A sliding wedge turns a piston's vertical stroke into the opening and closing of two gripper jaws. Datum: underside of its head, on the axis; z up, jaws along y; sizes in mm.
- Rises 5.7. Guide bore 28; a cover lies at z 28.5.
- Each jaw has a sloping T-recess, 8.4 wide and 3.1 deep, behind two lips 3 thick and 5 apart. The lips' face stands 35° from the axis, leans inwards going up, and crosses z 15.5 at y ±7.5.
- It drops in from above while the jaws' noses, 12.7 wide, stand 10 or more from the axis.
- Below, it passes a 12.1 bore with a 12 x 2 O-ring that sweeps z −3 to −11.5, and ends in a piston's 12 mm socket at z −17.2, held by an M6 screw.
- Pull 1,225 N, at worst all on one jaw.
- Grease must pass the head.
- 400 a year.

Head, stem and ribs all slide, and the ribs carry the full pull, so it is 16MnCr5, turned from bar, milled, case-hardened, then ground on head, stem and ribs.

Each slope carries a T-rib, 8 mm wide and 3 mm thick, with 0.05 mm of play on each face. The web is 3.6 mm, with 0.6 mm root rounds that still clear the 5 mm lip gap. With the full pull on one jaw and a friction of 0.1, the rib sees 1,225 / (sin 35° + 0.1 cos 35°) = 1,870 N, about 47 MPa in a web 11 mm long.

The 27.94 mm head takes the side force in the guide bore. At 22 mm high it stops 0.8 mm under the cover. Two flats, 26 mm apart, let grease past.

Gaps 15 mm wide, starting 9 mm from the axis, let the head pass the jaws' noses at assembly, and the ribs' ends taper to find the recesses. The 11.94 mm stem has a grinding relief under the head, outside the seal's track.

The part in CadQuery (millimetres):

```python
"""Wedge. Origin: on the axis, under the head."""

import math
import cadquery as cq

GUIDE_Z = 42.5
JAW_STROKE, RAMP_ANGLE = 4, 35  # the ramps' angle counts from the axis
STROKE = round(JAW_STROKE / math.tan(math.radians(RAMP_ANGLE)), 2)  # of the piston
BORE_H = 19
WEDGE_D, WEDGE_PLAY = 28, 0.06  # H7 bore for the wedge's round head, which takes the side force when one jaw meets the work first
ROD_D = 12
ROD_PLAY = 0.06
PISTON_Z = 4.8
PISTON_H = BORE_H - PISTON_Z - STROKE
SOCKET_DEPTH = 3.5
PISTON_SCREW_D = 6
STEM_THREAD = 12
CAP_H = 9
GUIDE_PLAY = 0.08
JAW_Z = CAP_H + GUIDE_Z + GUIDE_PLAY / 2
RAMP_FOOT = 7.5  # where the lips' face meets the jaw's datum plane
RAMP_COS, RAMP_SIN = math.cos(math.radians(RAMP_ANGLE)), math.sin(math.radians(RAMP_ANGLE))
LIP_T, RIB_T, RAMP_PLAY, ROOF_GAP = 3, 3, 0.05, 0.3
WEB_W = 3.6
ROOT_ROUND = 0.6
RIB_W = 8
WEDGE_Z, WEDGE_H, WEDGE_FLATS = 36, 22, 26  # the flats let grease and purge air pass the head
GAP_W, GAP_Y, GAP_H, GAP_ROUND = 15, 9, 13, 4  # gaps in the head that pass the jaws' noses at assembly, and blunt the ribs' tips
RIB_LEAD_Y = 12.6
STEM_L = WEDGE_Z - (CAP_H + PISTON_Z + PISTON_H - SOCKET_DEPTH)
RELIEF_D, RELIEF_W, STEM_LEAD, LEAD_ANGLE = 10.4, 1.5, 1.5, 20
PITCH = {3: 0.5, 4: 0.7, 5: 0.8, 6: 1}
EDGE = 0.5


def tan(angle):
    return math.tan(math.radians(angle))


def ramp_plane(z=0):
    """The face of the +Y jaw's lips, for a piece whose jaw datum lies at z: Y runs up the ramp, Z out of the jaw."""
    return cq.Plane(origin=(0, RAMP_FOOT, z), xDir=(1, 0, 0), normal=(0, -RAMP_COS, -RAMP_SIN))


def drill_depth(thread, pitch):
    return thread + 3 * pitch


def turned(profile):
    return cq.Workplane("XZ").polyline(profile).close().revolve(360, (0, 0, 0), (0, 1, 0))


def tapped(d, thread, mouth=0):
    """The room of a blind thread below z = 0, with its tap drill running on."""
    core, depth = (d - PITCH[d]) / 2, drill_depth(thread, PITCH[d])
    lead = [(mouth / 2, 0), (d / 2, (d - mouth) / 2)] if mouth else [(d / 2, 0)]
    return turned([(0, 0), *lead, (d / 2, -thread), (core, -thread), (core, -depth), (0, -depth - core * tan(20))])


ramp, head, stem = ramp_plane(JAW_Z - WEDGE_Z), (WEDGE_D - WEDGE_PLAY) / 2, (ROD_D - ROD_PLAY) / 2
rib_under, rib_top, long = LIP_T + RAMP_PLAY, LIP_T + RAMP_PLAY + RIB_T, 3 * WEDGE_D

# Round head, and the stem with a grinding relief and a lead-in for the rod seal
wedge = (
    cq.Workplane("XZ")
    .moveTo(0, WEDGE_H)
    .lineTo(0, -STEM_L)
    .lineTo(stem - STEM_LEAD * tan(LEAD_ANGLE), -STEM_L)
    .lineTo(stem, STEM_LEAD - STEM_L)
    .lineTo(stem, -RELIEF_W)
    .lineTo((RELIEF_D + RELIEF_W) / 2, -RELIEF_W)
    .threePointArc((RELIEF_D / 2, -RELIEF_W / 2), ((RELIEF_D + RELIEF_W) / 2, 0))
    .lineTo(head - EDGE, 0)
    .lineTo(head, EDGE)
    .lineTo(head, WEDGE_H)
    .close()
    .revolve(360, (0, 0, 0), (0, 1, 0))
    .intersect(cq.Workplane().box(WEDGE_FLATS, long, long))
)

# Each slope is cut back to a T-rib on a web
roof = cq.Workplane(ramp).workplane(offset=ROOF_GAP)
web = roof.rect(WEB_W, long).extrude(-(ROOF_GAP + rib_top))
rib = cq.Workplane(ramp).workplane(offset=-rib_under).rect(RIB_W, long).extrude(-RIB_T)
slope = (
    roof.rect(long, long)
    .extrude(-long)
    .cut(web)
    .cut(rib)
    .edges(cq.selectors.ParallelDirSelector(ramp.yDir))
    .filter(lambda e: math.isclose(abs(e.Center().x), WEB_W / 2, abs_tol=1e-4))
    .fillet(ROOT_ROUND)
)
wedge = wedge.cut(slope).cut(slope.rotate((0, 0, 0), (0, 0, 1), 180))

# Gaps for the jaws' noses, and the lead-ins on the ribs' ends
gaps = (
    cq.Workplane()
    .pushPoints([(0, GAP_Y + WEDGE_D / 2), (0, -GAP_Y - WEDGE_D / 2)])
    .rect(GAP_W, WEDGE_D)
    .extrude(GAP_H)
    .edges("|Z")
    .fillet(GAP_ROUND)
)
leads = (
    cq.Workplane("XY", origin=(0, 0, GAP_H))
    .polyline([(RIB_W / 2, RIB_LEAD_Y), (RIB_W / 2, head), (RIB_W / 2 + RIB_LEAD_Y - head, head)])
    .close()
    .extrude(WEDGE_H)
    .mirror("XZ", union=True)
    .mirror("YZ", union=True)
)
wedge = wedge.cut(gaps).cut(leads)

screw = tapped(PISTON_SCREW_D, STEM_THREAD, PISTON_SCREW_D + EDGE)
wedge = wedge.cut(screw.rotate((0, 0, 0), (1, 0, 0), 180).translate((0, 0, -STEM_L)))

result = wedge
```
